- Job: the foot of a carrier for a 5 L glass bottle. It cushions the bottle's heel and is held only by the carrying strap. 3,000 a year.
- Datum: the bench and the bottle's upright axis.
- Bottle: 182 mm across, heel radius 30. It stands on a flat ring between radii 59 and 61; inside that its base is raised.
- Strap: 20 x 1.5 mm webbing. It crosses under the cup, turns up on both sides on a 25 mm radius, and climbs against the glass, inside the cup's wall. It must not touch the bench.
- Room: 200 mm across. A hoop begins 56 mm above the bench, so stay below 50.
- Load: 65 N in use, 300 N for a minute in the proof test.
- Washed and steamed at 121 °C with bottle and strap in place. Water must run out and steam get in.

The cup has to yield under glass, stand steam and let a strap through, so I choose silicone. Compression moulded, it strips off the cavity's pins.

The wall is 3 mm and the floor 4 mm. The rim is 194 mm across and 46 mm high, below the hoop, and the side leans 3° for release.

A channel 2.5 mm deep crosses the underside. The 1.5 mm strap lies at its top, 1 mm clear of the bench. The strap enters through two slots 21.5 mm wide, which leaves 0.75 mm beside each edge.

Water would stay on both sides of the bottle's standing ring. Eight 6 mm drains therefore lie at radius 42 and eight at 65. Gutters 4 mm wide and 1.5 mm deep lead from them to the heel, so that a flat bench doesn't close them. Holes of 4 mm in the heel let steam in. Dimples 1.2 mm deep leave at least 2.2 mm of wall.

CAD program (CadQuery, mm):

```python
"""Base cup."""

from math import cos, radians, sin, tan
import cadquery as cq

BOTTLE_R = 91
CUP_R, CUP_H, CUP_HEEL, CUP_WALL = 97, 46, 32, 3
CUP_LEAN = 3  # degrees
FLOOR = 4
DIMPLES, DIMPLE_ROWS = 52, (22, 38, 54)  # a row; degrees down the heel
DIMPLE_R, DIMPLE_DEEP, VENT_D = 11, 1.2, 4
DRAINS, DRAIN_D, DRAIN_RINGS = 8, 6, (42, 65)  # inside and outside the bottle's standing ring
GUTTER_W, GUTTER_DEEP, CHANNEL = 4, 1.5, 2.5  # under the floor: from the drains to the heel, and for the base strap
SLOT_TOP, SLING_R = 23, 25  # where the base strap leaves the wall, and its bend round the heel
SLOT_FROM, SLOT_TO = 86, 92.6
WEB = 1.5
SLOT_W = 21.5


def polar(r, angle):
    return cq.Vector(r * cos(radians(angle)), r * sin(radians(angle)))


CUP_CORNER = CUP_R - CUP_H * tan(radians(CUP_LEAN))
HEEL_CENTRE = cq.Vector(CUP_CORNER - CUP_HEEL * tan(radians(45 - CUP_LEAN / 2)), CUP_HEEL)


def on_heel(rows, every=1):
    """Staggered places on the heel, z outward, clear of the strap's channel."""
    places = []
    for row in rows:
        spot = HEEL_CENTRE + polar(CUP_HEEL, -DIMPLE_ROWS[row])
        tilted = cq.Location((spot.x, 0, spot.y), (0, 1, 0), 90 + DIMPLE_ROWS[row])
        places += [cq.Location((0, 0, 0), (0, 0, 1), (k + row / 2) * 360 / DIMPLES) * tilted for k in range(0, DIMPLES, every)]
    return [place for place in places if abs(place.toTuple()[0][1]) > SLOT_W / 2 + 5]


wall = (
    cq.Sketch()
    .polygon([
        (0, 0),
        (CUP_CORNER, 0),
        (CUP_R, CUP_H),
        (CUP_R - CUP_WALL, CUP_H),
        (CUP_CORNER - CUP_WALL, FLOOR),
        (0, FLOOR),
        (0, 0),
    ])
    .vertices(cq.selectors.NearestToPointSelector((CUP_CORNER, 0, 0)))
    .fillet(CUP_HEEL)
    .reset()
    .vertices(cq.selectors.NearestToPointSelector((CUP_CORNER - CUP_WALL, FLOOR, 0)))
    .fillet(CUP_HEEL - CUP_WALL)
    .reset()
    .vertices(">Y")
    .fillet(1)
    .reset()
)
cup = cq.Workplane("XZ").placeSketch(wall).revolve(360, (0, 0, 0), (0, 1, 0))

# two slots for the base strap, and its channel under the floor
sling = (
    cq.Workplane("XY")
    .box(2 * BOTTLE_R, SLOT_W, 2 * CUP_H, centered=(True, True, False))
    .edges("|Y")
    .fillet(SLING_R - WEB / 2)
    .translate((0, 0, CHANNEL))
)
slots = cq.Workplane("XY").rarray(SLOT_FROM + SLOT_TO, 1, 2, 1).box(SLOT_TO - SLOT_FROM, SLOT_W, 2 * CUP_H)
strap = (
    cq.Workplane("XY")
    .box(2 * CUP_R, SLOT_W, CUP_H)
    .translate((0, 0, SLOT_TOP - CUP_H / 2))
    .cut(sling)
    .union(slots)
)
cup = cup.cut(strap)

for radius in DRAIN_RINGS:
    drains = cq.Workplane("XY").polarArray(radius, 180 / DRAINS, 360, DRAINS).cylinder(3 * FLOOR, DRAIN_D / 2)
    cup = cup.cut(drains)
gutters = (
    cq.Workplane("XY")
    .polarArray(DRAIN_RINGS[0], 180 / DRAINS, 360, DRAINS)
    .box(CUP_R, GUTTER_W, 2 * GUTTER_DEEP, centered=(False, True, True))
)
cup = cup.cut(gutters)

# each ball is turned to keep its poles and seam out of the dimple
ball = cq.Location((0, 0, DIMPLE_R - DIMPLE_DEEP), (0, 1, 0), -90)
dimples = (
    cq.Workplane("XY")
    .pushPoints([place * ball for place in on_heel((0, 1, 2))])
    .sphere(DIMPLE_R, combine=False)
)
cup = cq.Workplane(obj=cup.val().cut(*dimples.vals()))

vents = cq.Workplane("XY").pushPoints(on_heel((0, 1), every=2)).cylinder(3 * FLOOR, VENT_D / 2)
result = cup.cut(vents)
```
